A ceiling fan hangs from this plate, which also carries its mains connections.

Datum: the plate's centre on the ceiling, x along the joist.

- Fixes to a joist 45 mm wide with two 5 mm wood screws.
- A round steel cover, 67 mm inside radius, slides up around the plate. Its rim ends 2 mm below the ceiling.
- Four M4 screws come in radially through the cover, 9 mm below the ceiling, at 9° either side of the x axis at both ends. They carry 220 N downwards in all.
- On the underside: a terminal strip on two M2.5 screws at (−13, 0) and (−5, 0); an earth stud, M4, at (14, −5), with a 3.1 mm head above the plate; a cable clip on an M4 screw at (17.5, 11).
- A wire hook with a straight 14 mm leg is welded underneath at x = 38.
- Dry room; 100,000 a year.

The plate must hold 220 N at its ends and lie flat on a joist, yet leave space for a screw head above it. A 36 mm wide strap of 3 mm DC01, blanked, pressed, tapped and zinc plated, does this.

The middle is sunk 3.5 mm, which clears the 3.1 mm stud head. The ends turn down 15 mm as curved ears of 66.7 mm radius, 0.3 mm inside the cover. Their last 4 mm tapers in width and radius, so the cover finds its way on.

The wood screws go through 12 × 5.5 mm slots at x = ±51, close to the ears. Each side carries 110 N on a lever of at most 19 mm, with the screw at the slot's inner end: 110 × 19 / (30.5 × 3² / 6) = 46 MPa across the slot. The 3 mm thickness also gives the M4 screws four pitches of thread.

The part in CadQuery (millimetres):

```python
"""Ceiling plate."""

import math

import cadquery as cq

M4_CLEAR = 4.5
M5_CLEAR = 5.5
FLARE = 0.1  # short walls open by this much toward the rim
SLIP = 0.3  # play a side where one drawn, coated piece goes into another
CANOPY_R = 68
CANOPY_T = 1
STANDOFF = 2  # from the canopy's rim to the ceiling
RIM_SCREW_SPREAD = 18
RIM_SCREW_DROP = 7
PLATE_R, PLATE_W, PLATE_T, PLATE_EAR, PLATE_SINK = CANOPY_R - CANOPY_T - SLIP, 36, 3, 15, 3.5
PLATE = [(0, -PLATE_SINK), (26, -PLATE_SINK, 4), (33, 0, 6), (PLATE_R - FLARE, 0, 5), (PLATE_R, -PLATE_EAR)]
EAR_LEAD, EAR_LEAD_H, EAR_END_W = 2.4, 4, 16  # the ears taper to find the canopy
JOIST_SLOT_X, JOIST_SLOT_L, STRIP_X, PLATE_EARTH_AT = 51, 12, -9, (14, -5)
CLAMP_AT = (7, 11)
CLAMP_SCREW_X = 10.5
STRIP_PITCH = 8

# The inner face, one sheet thickness below the outer; bends share their centres
BEND_SHIFT = PLATE_T * math.tan(math.atan2(PLATE_SINK, 33 - 26) / 2)
PLATE_INNER = [
    (0, -PLATE_SINK - PLATE_T),
    (26 + BEND_SHIFT, -PLATE_SINK - PLATE_T, 4 + PLATE_T),
    (33 + BEND_SHIFT, -PLATE_T, 6 - PLATE_T),
    (PLATE_R - FLARE - PLATE_T + FLARE * PLATE_T / PLATE_EAR, -PLATE_T, 5 - PLATE_T),
    (PLATE_R - PLATE_T, -PLATE_EAR),
]

# Drawn dish
plate = (
    cq.Workplane("XZ")
    .polyline([p[:2] for p in PLATE + PLATE_INNER[::-1]])
    .close()
    .revolve(360, (0, 0), (0, 1))
)
for x, _, bend_r in PLATE[1:-1] + PLATE_INNER[1:-1]:
    plate = plate.edges("%CIRCLE").filter(lambda e: abs(e.radius() - x) < 1e-3).fillet(bend_r)

# Cut to a strip with an ear at each end
plate = plate.intersect(cq.Workplane("XY").box(3 * PLATE_R, PLATE_W, 3 * PLATE_EAR))

# Tapered ears
for plane, edge, end in (("XZ", PLATE_R, PLATE_R - EAR_LEAD), ("YZ", PLATE_W / 2, EAR_END_W / 2)):
    for side in (-1, 1):
        lead = (
            cq.Workplane(plane)
            .polyline([
                (side * end, -PLATE_EAR),
                (side * edge, -PLATE_EAR),
                (side * edge, EAR_LEAD_H - PLATE_EAR),
            ])
            .close()
            .extrude(PLATE_R, both=True)
        )
        plate = plate.cut(lead)

# Joist slots, then the clamp, earth and strip holes
plate = (
    plate.copyWorkplane(cq.Workplane("XY"))
    .pushPoints([(JOIST_SLOT_X, 0), (-JOIST_SLOT_X, 0)])
    .slot2D(JOIST_SLOT_L, M5_CLEAR)
    .cutBlind(-PLATE_EAR)
    .copyWorkplane(cq.Workplane("XY"))
    .pushPoints([(CLAMP_AT[0] + CLAMP_SCREW_X, CLAMP_AT[1])])
    .hole(4)
    .copyWorkplane(cq.Workplane("XY"))
    .pushPoints([PLATE_EARTH_AT])
    .hole(M4_CLEAR)
    .copyWorkplane(cq.Workplane("XY"))
    .pushPoints([(STRIP_X + side * STRIP_PITCH / 2, 0) for side in (-1, 1)])
    .hole(2.5)
)

# Rim screw holes through the ears
ear_hole = (
    cq.Workplane("YZ", origin=(PLATE_R, 0, -RIM_SCREW_DROP - STANDOFF))
    .circle(4 / 2)
    .extrude(4, both=True)
)
for a in (0, 180):
    for side in (-1, 1):
        plate = plate.cut(ear_hole.rotate((0, 0, 0), (0, 0, 1), a + side * RIM_SCREW_SPREAD / 2))

result = plate
```
